Rack brackets are screwed to the outside of a battery case, and their M5 screws end 4.8 mm inside the wall. A battery cartridge slides along that same wall, its flat side 5.8 mm from it, and must never catch on the screws. This part guides it. When the case stands on edge, it also carries the cartridge's 108 N.

Heights are from the case's underside and depths from its front plane. The screws sit in thread collars 6.2 across and 1.5 high, at heights 7, 17, 65.5, 67.5 and 77.5, between depths 32 and 267. The cartridge's side spans heights 1.2 to 67.2, and it comes to rest between depths 36 and 345. Each case has one of these on either wall, so 8,000 a year are needed.

The guide has to stand between 4.8 and 5.8 mm off the wall. Two ribs embossed 3.8 high in 1.21 mm sheet reach 5.0: just past the screw tips, with 0.8 left for the cartridge to slide.

Between the collars at heights 17 and 65.5 there is 42.3 mm free, so the strip is 41 wide. Two ribs, 24 apart, keep the cartridge from rocking when it lies on them. Between them stays a flat 12.2 mm wide, which is room for the spot-welding electrodes.

The strip is 322 long, so the ribs cover the whole run of screws. The ribs' flanks and ends slope at 45 degrees, so an incoming tray rides up them and does not hit a step. It is steel DC01 like the wall, turret punched, welded on and coated with it. The shape is symmetrical, so one part serves both walls.

The model, in FreeCAD:

```python
"""Runner, drawn lying flat.

The origin is the middle of the face that is welded to the wall, at height 41.2 and depth 182 in the case.
X runs along the case's height, Y along its depth, and Z from the wall into the case.
"""

import FreeCAD as App
import Part
from FreeCAD import Vector

T = 1.21
RUNNER = (41, 322)
RUNNER_H = 3.8
RIB_W = 4.2


def rounded_rectangle(width, length, r, z):
    """Wire of a rectangle with rounded corners, centred on the Z axis."""
    x, y = width / 2, length / 2
    up = Vector(0, 0, 1)
    return Part.Wire([
        Part.makeLine(Vector(r - x, -y, z), Vector(x - r, -y, z)),
        Part.makeCircle(r, Vector(x - r, r - y, z), up, 270, 360),
        Part.makeLine(Vector(x, r - y, z), Vector(x, y - r, z)),
        Part.makeCircle(r, Vector(x - r, y - r, z), up, 0, 90),
        Part.makeLine(Vector(x - r, y, z), Vector(r - x, y, z)),
        Part.makeCircle(r, Vector(r - x, y - r, z), up, 90, 180),
        Part.makeLine(Vector(-x, y - r, z), Vector(-x, r - y, z)),
        Part.makeCircle(r, Vector(r - x, r - y, z), up, 180, 270),
    ])


def ribs(sheet, places, size, h, t=T):
    """Ribs embossed in sheet, with a top of this size and flanks of 45 degrees."""
    base = rounded_rectangle(size[0] + 2 * h, size[1] + 2 * h, 1 + h, 0)
    top = rounded_rectangle(size[0], size[1], 1, h)
    rib = Part.makeLoft([base, top], True, True)
    sheet = sheet.multiFuse([rib.translated(p) for p in places]).removeSplitter()
    for p in places:
        sheet = sheet.cut(rib.translated(p - Vector(0, 0, t)))
    return sheet.removeSplitter()


plate = Part.makeBox(*RUNNER, T, Vector(-RUNNER[0] / 2, -RUNNER[1] / 2, 0))
result = ribs(plate, [Vector(s * 12, 0, T) for s in (-1, 1)], (RIB_W, RUNNER[1] - 14), RUNNER_H)

Part.show(result)
```
